This is the housing of a small three-way water valve, one a year. Take the centre of the plug's ball as datum, with z along the plug.

- The plug has a journal of 15.92 mm below z = −6 and one of 11.92 mm above it, and a ball of 15.92 mm at z = 0. Its O-rings are 13 × 1.5 at z = −9 and 9 × 1.5 at z = 11. It goes in from below, and its 30 mm hub turns under the body, with its face at z = −14.1.
- A gear on the plug starts at z = 34.6 and presses sideways with up to 28 N.
- Outlets at +x and −x: a seat with an M10 × 1 thread screws into each. Its 16 mm collar seals on a face 17 mm from the axis.
- Inlet from +y: a spigot of 11.92 mm ends 11.5 mm from the axis, with an O-ring at 15 mm.
- A bracket with a 38.3 mm recess and an 18.6 mm hole through its middle bears at z = 14. Its four M3 screws lie on a 28 mm circle, at 45° to the outlets, and reach 6 mm below that face.

It sits in plant juice at low pressure.

Everything here depends on round, smooth bores in one line, so I turn the body from acetal bar, which hardly swells in water and slides well. The bores are finished in one chucking.

The main bore is 16 mm up to z = 5.5 and 12 mm beyond. With that step the small ring enters through the wide part untouched, and the large one stops below the ports, so neither is dragged over an edge. Both bores have tapered lead-ins.

The gear's push would tilt a short plug. I therefore carry the 12 mm bore on in a neck, 18 mm outside, to z = 34.4, just under the gear.

The body is 38 mm across and 28 mm long. Flats 17 mm from the axis come out 17 mm wide, enough for the seats' collars. The inlet is a 12 mm socket, 8 mm deep, with a cone that eases the O-ring in, and a 5 mm hole on to the plug. Four M3 holes, threaded 7 mm deep, take the bracket.

CAD program (FreeCAD, mm):

```python
"""Valve body."""

import math
import FreeCAD as App
import Part
from FreeCAD import Vector

LEAD_IN = 0.5
PITCH = {2: 0.4, 2.5: 0.45, 3: 0.5, 4: 0.7, 5: 0.8, 8: 1, 10: 1, 14: 1}  # M8, M10 and M14 are fine threads
FITTING_SPIGOT = 12
SOCKET_CSK = 15
VALVE_D, VALVE_L, VALVE_BORE, VALVE_PORT, VALVE_SOCKET, VALVE_PCD = 38, 28, 16, 5, 8, 28
VALVE_FLAT = 17
SEAT_THREAD = 10
VALVE_STEP, VALVE_NECK, NECK_BORE = 5.5, 18, 12  # beyond the ports the bore steps down, and runs on in a neck that bears the plug close to its gear
VALVE_PLATE = (13, 18)
HORN_Z = 16.6
GEAR_Z = VALVE_PLATE[1] + HORN_Z
NECK_END = GEAR_Z - 0.2


def sin(angle):
    return math.sin(math.radians(angle))


def cos(angle):
    return math.cos(math.radians(angle))


def polar(r, angle):
    return r * cos(angle), r * sin(angle)


def radial(r, z, angles):
    """Places round the z axis whose own z points outward."""
    outward = App.Placement(Vector(r, 0, z), App.Rotation(Vector(0, 1, 0), 90))
    return [App.Placement(Vector(0, 0, 0), App.Rotation(Vector(0, 0, 1), angle)) * outward for angle in angles]


def bolt_circle(d, z, count, start=0):
    return [App.Placement(Vector(*polar(d / 2, start + 360 * k / count), z), App.Rotation()) for k in range(count)]


def half_section(*points):
    """The (r, z) outline of a round piece, to revolve about z."""
    corners = [Vector(r, 0, z) for r, z in points]
    return Part.Face(Part.makePolygon(corners + corners[:1]))


def revolve(section):
    """The solid of a half section turned about z, with its faces outward."""
    solid = section.revolve(Vector(0, 0, 0), Vector(0, 0, 1), 360)
    if solid.Volume < 0:
        solid.reverse()
    return solid


def blind_hole(d, depth):
    """The (r, z) outline of a drilled hole with its 118 degree point."""
    return [(d / 2, -depth), (0, -depth - d / 2 / math.tan(math.radians(59)))]


def drilled_hole(d, depth, thread=0):
    """A blind hole along -z. With thread, it is tapped over that length and drilled to the core size below."""
    wall = [(d / 2, -thread), (d / 2 - PITCH[d] / 2, -thread), *blind_hole(d - PITCH[d], depth)] if thread else blind_hole(d, depth)
    return revolve(half_section((0, 0), (d / 2, 0), *wall))


def cut_at(body, places, *tools):
    """The body less each tool at each place."""
    for place in places:
        for tool in tools:
            body = body.cut(tool.transformed(place.toMatrix()))
    return body.removeSplitter()


VALVE_OUTSIDE = [(VALVE_D / 2 - LEAD_IN, -VALVE_L / 2), (VALVE_D / 2, LEAD_IN - VALVE_L / 2), (VALVE_D / 2, VALVE_L / 2 - LEAD_IN), (VALVE_D / 2 - LEAD_IN, VALVE_L / 2),
                 (VALVE_NECK / 2, VALVE_L / 2), (VALVE_NECK / 2, NECK_END - LEAD_IN), (VALVE_NECK / 2 - LEAD_IN, NECK_END)]
VALVE_INSIDE = [(VALVE_BORE / 2 + 0.6, -VALVE_L / 2), (VALVE_BORE / 2, 1.2 - VALVE_L / 2), (VALVE_BORE / 2, VALVE_STEP), (NECK_BORE / 2 + 0.6, VALVE_STEP), (NECK_BORE / 2, VALVE_STEP + 1.5), (NECK_BORE / 2, NECK_END)]
VALVE_OUTLETS, VALVE_INLET = radial(VALVE_FLAT, 0, (0, 180)), radial(VALVE_D / 2, 0, [90])
VALVE_SCREWS = bolt_circle(VALVE_PCD, VALVE_L / 2, 4, 45)
VALVE_WAY = dict(d=VALVE_PORT, depth=VALVE_D / 2 - 5)
VALVE_OUTLET_DEPTH, VALVE_SCREW_HOLE = VALVE_FLAT - 5, dict(d=3, depth=9, thread=7)

section = half_section(*VALVE_OUTSIDE, *VALVE_INSIDE[::-1])
body = revolve(section)

flat = Part.makeBox(VALVE_L, VALVE_D, VALVE_D, Vector(-VALVE_L / 2, -VALVE_D / 2, 0))
seat = Part.makeCylinder(SEAT_THREAD / 2, VALVE_OUTLET_DEPTH, Vector(0, 0, -VALVE_OUTLET_DEPTH))  # M10 x 1
body = cut_at(body, VALVE_OUTLETS, flat, seat)

csk_depth = (SOCKET_CSK - FITTING_SPIGOT) / 2 + 1
csk = Part.makeCone(FITTING_SPIGOT / 2 - 1, SOCKET_CSK / 2, csk_depth, Vector(0, 0, -csk_depth))
body = cut_at(body, VALVE_INLET, drilled_hole(**VALVE_WAY), drilled_hole(FITTING_SPIGOT, VALVE_SOCKET), csk)

body = cut_at(body, VALVE_SCREWS, drilled_hole(**VALVE_SCREW_HOLE))

result = body
Part.show(result)
```
